An air unit's hose plugs in here, and the air is shared among three valves, a gauge and a relief valve. Datum: centre of the mouth; y inward, z up; mm.

- Plug: stem Ø4.9, then plain nose Ø3.8 reaching y9.8.
- Catch: hairpin of 0.7 wire from above at y2.2, legs 4.1 apart, loop starting at z8; the stem spreads them.
- O-ring 3.5×1.5 at y7, squeezed 20 % on the nose, shut in by a bush Ø6.6×1.6.
- Tubes of 3 bore: rearward from y14.3; left from x−11 and right from x4.2, both at y11.8; upward at x−7.5, y11.8.
- Gauge tube, 2.5 bore: upward at x0, y11.8.
- Bosses: x±8.5, y5, tops 1.2 below the axis; 2.9 screws.
- Air −60 to 130 kPa; plug pulled out with 13 N.
- 20,000 a year.

Five tubes, a seal and a catch meet in one small body, so I mould it in ABS with every connection built in: the three level ones as barbs, the two upward ones as plain spigots. All level passages lie in the parting plane, each with its own side core. The two upward spigots point along the mould's opening, so their bores need none. Barbs would not leave the mould there: their crests would stand out over the stems by 0.2 mm a side at the relief valve and 0.15 mm at the gauge, and would have to shrink by about 10 %, where ABS yields at 2 to 3 %. So the spigots have no neck, and taper all the way: 4.1 mm at the root and 3.9 mm at 5 mm up for the relief valve, 3.5 and 3.3 mm for the gauge, each with 1 mm of lead-in above. Air at 130 kPa pushes the larger tube off with 0.13 × π/4 × 3.9² = 1.6 N; stretched over the spigot, silicone of 3 MPa grips with about 4 N at a friction of 0.3.

The O-ring's gland is 6.2 mm across: (6.2 − 3.8)/2 = 1.2 mm for a 1.5 mm ring, which is the 20 % squeeze. The bush stops on a shoulder in front of it. Behind, a parallel 3.95 mm seat guides the nose to a depth of 10.2 mm.

The front is 9.6 mm across, which leaves 1.5 mm of wall round the bush. Two slots let each catch leg move out by 1.1 mm; the stem needs 0.4 mm. A post between the legs locates the catch. The crests of the three level barbs are 3.9 mm, for 3 mm tubes. Two flat ears, 2.4 mm thick, take the screws.

CAD program (build123d, mm):

```python
"""Air socket. Takes the hose plug, and joins it to the three valves, the pressure sensor and the relief valve. The catch hangs on a post, with its legs in two slots."""

from math import radians, tan
from build123d import *

DRAFT = 1
CLEAR = 3.3
BRACKET_T = 2.4
SOCKET_Y, SOCKET_L, SOCKET_D, CROSS_Y = -58.3, 14.3, 8.4, 11.8
SOCKET_HEAD_D, SOCKET_HEAD_L = 9.6, 8.8  # round the catch and the seal
SEAT_D = 3.95
SEAT_DEPTH = 10.2
SEAL_Y = 7
GLAND_D = 6.2
GLAND_W = 2
BUSH_D = 6.6
BUSH_PLAY = 0.06
CATCH_GAP = 4.1
CATCH_Y = 2.2
CATCH_LOOP_Z = 8
CATCH_SLOT = (1.8, 0.9)
ARM_D, ARM_L, RELIEF_X = 5, 11, -7.5  # the socket's arm, which carries the relief valve's spigot
SOCKET_SCREWS = [(x, SOCKET_Y + 5) for x in (-8.5, 8.5)]
TUBE_BARB = (3.5, 3.9, 1.5, 6)
RELIEF_SPIGOT, SENSOR_SPIGOT = (4.1, 3.9, 1.5, 6), (3.5, 3.3, 1, 6)  # root, top, bore, length
BARB_TIP = 0.9  # the wall at the tip of a barb or a spigot


def rounded(corners, plane=Plane.XY):
    """A face through corners (x, y, radius), anticlockwise."""
    with BuildSketch(plane) as outline:
        Polygon(*[c[:2] for c in corners], align=None)
        for x, y, radius in corners:
            if radius:
                fillet(outline.vertices().sort_by_distance((x, y, 0))[0], radius)
    return outline.sketch


def oblong(x0, y0, x1, y1, radius=0):
    return [(x0, y0, radius), (x1, y0, radius), (x1, y1, radius), (x0, y1, radius)]


def about(x, y, width, length, radius=0):
    return oblong(x - width / 2, y - length / 2, x + width / 2, y + length / 2, radius)


def turned(outline, axis=Axis.Y):
    """A solid of revolution about Y or Z from (radius, distance along the axis)."""
    with BuildPart() as solid:
        with BuildSketch(Plane.XY if axis == Axis.Y else Plane.XZ):
            Polygon(*outline, align=None)
        revolve(axis=axis)
    return solid.part


def posts(places, diameter, tip_z, root_z, draft=DRAFT):
    """Round bosses or core pins that widen from their tips to their roots."""
    spread = abs(root_z - tip_z) * tan(radians(draft))
    post = turned([(0, tip_z), (diameter / 2, tip_z), (diameter / 2 + spread, root_z), (0, root_z)], Axis.Z)
    return [Pos(x, y) * post for x, y, *_ in places]


def rod(diameter, y0, y1):
    return turned([(0, y0), (diameter / 2, y0), (diameter / 2, y1), (0, y1)])


def barb(size):
    """A hose barb along +Y from its root, not yet bored."""
    stem, crest, bore, length = size
    return turned([(0, -1.5), (stem / 2, -1.5), (stem / 2, length - 2.8), (crest / 2, length - 2.5), (bore / 2 + BARB_TIP, length), (0, length)])


def spigot(size):
    """A plain hose spigot along +Y from its root, not yet bored. It has no neck, so that it leaves a mould that opens along it."""
    root, top, bore, length = size
    foot = root / 2 + 1.5 * (root - top) / 2 / (length - 1)  # carries the taper on into the body
    return turned([(0, -1.5), (foot, -1.5), (top / 2, length - 1), (bore / 2 + BARB_TIP, length), (0, length)])


def barb_bore(size, depth):
    return rod(size[2], -depth, size[3])


SOCKET_PORTS = {"pressure": Pos(0, SOCKET_L), "suction": Pos(-ARM_L, CROSS_Y) * Rot(Z=90), "vent": Pos(SOCKET_D / 2, CROSS_Y) * Rot(Z=-90)}
SENSOR_PORT, RELIEF_PORT = (Pos(x, CROSS_Y, diameter / 2) * Rot(X=90) for x, diameter in ((0, SOCKET_D), (RELIEF_X, ARM_D)))
GLAND_Y = SEAL_Y - GLAND_W / 2


def socket_cores():
    """What the side cores form: the mouth with the bush's seat, the gland, the seat of the plug's nose, and the passages behind it."""
    bush, gland = (BUSH_D + BUSH_PLAY) / 2, GLAND_D / 2
    mouth = turned([(0, 0), (bush + 0.4, 0), (bush + 0.06, 0.5), (bush, GLAND_Y), (gland + 0.1, GLAND_Y), (gland, GLAND_Y + 0.3), (gland, GLAND_Y + GLAND_W),
                    (SEAT_D / 2, GLAND_Y + GLAND_W), (SEAT_D / 2, SEAT_DEPTH), (0, SEAT_DEPTH)])
    depths = (SOCKET_L - SEAT_DEPTH, ARM_L, SOCKET_D / 2)
    return {"-Y": mouth, **{way: port * barb_bore(TUBE_BARB, depth) for way, port, depth in zip(("+Y", "-X", "+X"), SOCKET_PORTS.values(), depths)}}


ears, head = [(x, y - SOCKET_Y) for x, y in SOCKET_SCREWS], SOCKET_HEAD_D / 2
with BuildPart() as socket:
    add(turned([(0, 0), (head - 0.5, 0), (head, 0.3), (head, SOCKET_HEAD_L - 0.5), (SOCKET_D / 2, SOCKET_HEAD_L), (SOCKET_D / 2, SOCKET_L - 0.1), (0, SOCKET_L)]))
    add(SOCKET_PORTS["suction"] * turned([(0, -ARM_L), (ARM_D / 2, -ARM_L), (ARM_D / 2, -0.1), (0, 0)]))
    extrude(rounded(about(0, ears[0][1], 2 * ears[1][0] + 7, 7, 3)), BRACKET_T / 2, both=True)
    add([port * barb(TUBE_BARB) for port in SOCKET_PORTS.values()] + [RELIEF_PORT * spigot(RELIEF_SPIGOT), SENSOR_PORT * spigot(SENSOR_SPIGOT)])
    add(posts([(0, CATCH_Y)], CATCH_GAP - 0.4, CATCH_LOOP_Z + 0.7, 0))
    with Locations(*[(side * (CATCH_GAP + CATCH_SLOT[0]) / 2, CATCH_Y) for side in (-1, 1)]):
        Box(*CATCH_SLOT, 2 * SOCKET_HEAD_D, mode=Mode.SUBTRACT)
    add(posts([(0, CROSS_Y)], SENSOR_SPIGOT[2] - 0.1, 0, SOCKET_D / 2 + SENSOR_SPIGOT[3], 0.5) + posts([(RELIEF_X, CROSS_Y)], RELIEF_SPIGOT[2] - 0.15, 0, ARM_D / 2 + RELIEF_SPIGOT[3], 0.5), mode=Mode.SUBTRACT)
    add(posts(ears, CLEAR, -BRACKET_T, BRACKET_T, 0), mode=Mode.SUBTRACT)
    for core in socket_cores().values():
        add(core, mode=Mode.SUBTRACT)

result = socket.part
```
